A ranging sensor and two infrared lamps look out through the middle of the robot's face and need a cover. Datum: the seat on the back of the face, at the opening's centre; x across, z outward.

The opening has round ends and measures 37.2 × 10.2 mm. The seat round it is 40.6 × 13.6. The face's front is 2.1 to 2.4 in front of the seat. The cover goes in from behind.

The circuit board's front lies at z = -1.3. On it stand the sensor, to z = -0.3; the lamps, at x = ±14.5; solder pins, to about z = 0 at x = ±6.5; and a soft light shield round the sensor, 7 × 4.4, whose free end at z = 0.6 should be squeezed a little. The sensor must have its cover close and thin, or it sees its own reflection.

Pets will lick and nudge it. 30,000 a year.

Polycarbonate passes the sensor's infrared and survives knocks that would crack acrylic. At this volume it is injection moulded, gated at the flange's edge, which the face hides.

The window is a plug with a flange. The plug, 37 × 10 mm, fills the opening with 0.1 to spare all round and ends 1.5 mm in front of the seat, so it lies 0.6 to 0.9 below the face, clear of flat things that rub along it. The flange, 40 × 13, gives a bonding edge about 1.4 wide. It is 1.1 thick and so clears the board by 0.2. A push from outside is held by the bond and, if that gives, by the board.

The back is hollowed to z = 0.4. This leaves a skin of 1.1 mm, 0.7 from the sensor, and squeezes the shield by 0.2. The hollow is 34.8 × 7.8, wide enough for pins and lamps, and its side walls are also 1.1, so the piece cools evenly.

The part in FreeCAD (millimetres):

```python
"""Sensor window. Hollow behind, so that the ranging sensor lies close under a thin skin."""

import math

import FreeCAD as App
import Part
from FreeCAD import Vector

DRAFT = 1
WINDOW_SIZE = (37, 10)
WINDOW_FRONT = 1.5
WINDOW_FLANGE, WINDOW_SKIN = 1.1, 1.1


def stadium(length, width, z):
    r = width / 2
    x = length / 2 - r
    return Part.Wire([
        Part.LineSegment(Vector(-x, -r, z), Vector(x, -r, z)).toShape(),
        Part.Arc(Vector(x, -r, z), Vector(x + r, 0, z), Vector(x, r, z)).toShape(),
        Part.LineSegment(Vector(x, r, z), Vector(-x, r, z)).toShape(),
        Part.Arc(Vector(-x, r, z), Vector(-x - r, 0, z), Vector(-x, -r, z)).toShape(),
    ])


def prism(length, width, start, end, draft=0.0):
    """A stadium extruded from start to end; with draft it narrows toward the end."""
    if not draft:
        return Part.Face(stadium(length, width, start)).extrude(Vector(0, 0, end - start))
    inset = 2 * abs(end - start) * math.tan(math.radians(draft))
    return Part.makeLoft([stadium(length, width, start), stadium(length - inset, width - inset, end)], True, True)


window = prism(*WINDOW_SIZE, 0, WINDOW_FRONT)
flange = prism(WINDOW_SIZE[0] + 3, WINDOW_SIZE[1] + 3, -WINDOW_FLANGE, 0)
window = window.fuse(flange).removeSplitter()
pocket = prism(*(v - 2 * WINDOW_SKIN for v in WINDOW_SIZE), -WINDOW_FLANGE, WINDOW_FRONT - WINDOW_SKIN, DRAFT)
window = window.cut(pocket)

result = window
Part.show(result)
```
